- Joins a padlock's sliding shackle to its drive pin and to the levers that block it.
- Datum: disc centre, angles anticlockwise from +x, z = 0 at mid-thickness. Sizes in mm, lock shut.
- It turns 60° clockwise with the shackle.
- Shackle: a flat at z = −5.05, ending at y = 12.5, with 3.0 holes at 17° and −16° on a 25.5 radius.
- Track: radii 18.2 to 29.7, floor at z = −7.5. From −127° to −104° its outer wall comes in to 24.7. On the right it ends at y = 0.9, but beyond x = 19.7 it runs on to y = 13.2. On the left it ends at a wall parallel to the 143° radius and 3.4 clockwise of it, which stops this piece when open.
- Drive pin at −54° on a 21.4 radius, with a 2.0 tenon to be held. It takes 1,040 N when the shackle is pushed.
- Levers between z = −2.5 and 3.8, under a ceiling at 3.9. At 203° each has a pocket 6.7 long along the arc; the way out is a gate between radii 18.2 and 21.3. This piece must fill the pocket loosely and pass the gate.
- A forced wrong key presses it on the levers with 30 N.
- Greased. 2,000 a year.

One piece of sheet can do all three jobs if the post for the levers is bent up from it. I use C45, 2.28 mm thick: laser cut, bent, drilled, then hardened and zinc plated, because it slides in a brass track and carries the pin.

The plate lies between radii 18.4 and 29.5 mm, with 0.2 mm of play each side. Where it must pass the narrow part of the track it is cut back to 24.5 mm, leaving a band 6.1 mm wide. The pin's hole is in that band, 3 mm from the inner edge, or 1.5 tenon diameters. It is countersunk below, as are the two shackle holes, so nothing drags on the floor.

The post is 5 mm wide and ends 0.3 mm under the ceiling. Its inside bend radius is 3.5 mm, with the plate cut away beside it. With 30 N about 8 mm up, it sees 240 N mm on 9.5 mm³, only 25 MPa.

The model, in OpenSCAD:

```openscad
// Carrier.

$fn = 96;

BODY_R = 35.5;
SHACKLE_R = 25.5;
PLATE = 2.28;
PLAY = 0.3;
TRACK_PLAY = 0.2;
OVERRUN = 0.7;
FRONT_H = 3.9;
BLOCK_Y = 0.9;
GUIDE_R = 18.2;
TRACK_R = 29.7;
// the carrier is narrow where it passes the narrow part of the track
BAND_R = 24.5;
WAIST_A = [-130, -42];
WAIST_SLANT = 20;
// the flat on the shackle, and the carrier's tongue on it
SEAT_Z = -5.05;
SEAT_Y = 12.5;
TONGUE_X = 20;
STUMP_A = 203;
STUMP_W = 5;
STUMP_TOP = FRONT_H - PLAY;
PAD_W = 3.4;
BEND_R = 3.5;
STUMP_R = GUIDE_R + TRACK_PLAY + PLATE / 2;
BEND_X = STUMP_R + PLATE / 2 + BEND_R;
ROOT = BEND_X + 0.6;
FILLET = 0.6;
RIVET_AT = [for (a = [17, -16]) polar(SHACKLE_R, a)];
RIVET_HOLE = 3;
RIVET_HEAD = 4.4;
PIN_A = -54;
TENON_D = 2;
TENON_HOLE = 2.1;
TENON_HEAD = 3;
EDGE_DISTANCE = 1.5;  // from a rivet's centre to the nearest edge, in diameters
PIN_R = GUIDE_R + TRACK_PLAY + EDGE_DISTANCE * TENON_D;
PIN_AT = polar(PIN_R, PIN_A);
EPS = 0.01;

function polar(r, angle) = [r * cos(angle), r * sin(angle)];

// All that lies outside the radius r between two angles, with slanting ends.
module waist(r, start, end) {
    middle = (start + end) / 2;
    polygon(concat(
        [
            polar(BODY_R, start - WAIST_SLANT),
            polar(2 * BODY_R, middle),
            polar(BODY_R, end + WAIST_SLANT)
        ],
        [for (a = [end:-1:start]) polar(r, a)]
    ));
}

module ring() {
    difference() {
        circle(TRACK_R - TRACK_PLAY, $fn = 240);
        circle(GUIDE_R + TRACK_PLAY, $fn = 240);
    }
}

module above() {
    shoulder = BLOCK_Y - OVERRUN;
    end = SEAT_Y - TRACK_PLAY;
    polygon([
        [-BODY_R, shoulder], [TONGUE_X, shoulder], [TONGUE_X, end],
        [BODY_R, end], [BODY_R, BODY_R], [-BODY_R, BODY_R]
    ]);
}

module beside_stump() {
    relief = STUMP_W / 2 + PLATE;
    rotate(STUMP_A)
        polygon([
            [0, relief], [0, -BODY_R], [BODY_R, -BODY_R],
            [BODY_R, -PAD_W], [ROOT, -PAD_W], [ROOT, relief]
        ]);
}

// The carrier in the flat
module carrier_plate() {
    linear_extrude(PLATE)
        offset(r = -FILLET) offset(delta = FILLET)
        offset(r = FILLET) offset(delta = -FILLET)
        difference() {
            ring();
            waist(BAND_R, WAIST_A[0], WAIST_A[1]);
            above();
            beside_stump();
        }
}

// the stump, with its tab running into the plate
module stump() {
    bend_z = SEAT_Z + BEND_R;
    bend = [BEND_X, bend_z];
    rotate(STUMP_A)
        rotate([90, 0, 0])
        linear_extrude(STUMP_W, center = true)
        polygon(concat(
            [[ROOT + 1, SEAT_Z]],
            [for (a = [270:-3:180]) bend + polar(BEND_R, a)],
            [
                [BEND_X - BEND_R, STUMP_TOP],
                [BEND_X - BEND_R - PLATE, STUMP_TOP]
            ],
            [for (a = [180:3:270]) bend + polar(BEND_R + PLATE, a)],
            [[ROOT + 1, SEAT_Z - PLATE]]
        ));
}

// countersunk from below
module csk_hole(hole, head) {
    translate([0, 0, -EPS]) {
        cylinder(d = hole, h = PLATE + 2 * EPS);
        cylinder(r1 = head / 2 + EPS, r2 = 0, h = head / 2 + EPS);
    }
}

module carrier() {
    difference() {
        union() {
            translate([0, 0, SEAT_Z - PLATE]) carrier_plate();
            stump();
        }
        translate([0, 0, SEAT_Z - PLATE]) {
            for (p = RIVET_AT)
                translate(p) csk_hole(RIVET_HOLE, RIVET_HEAD);
            translate(PIN_AT) csk_hole(TENON_HOLE, TENON_HEAD);
        }
    }
}

carrier();
```
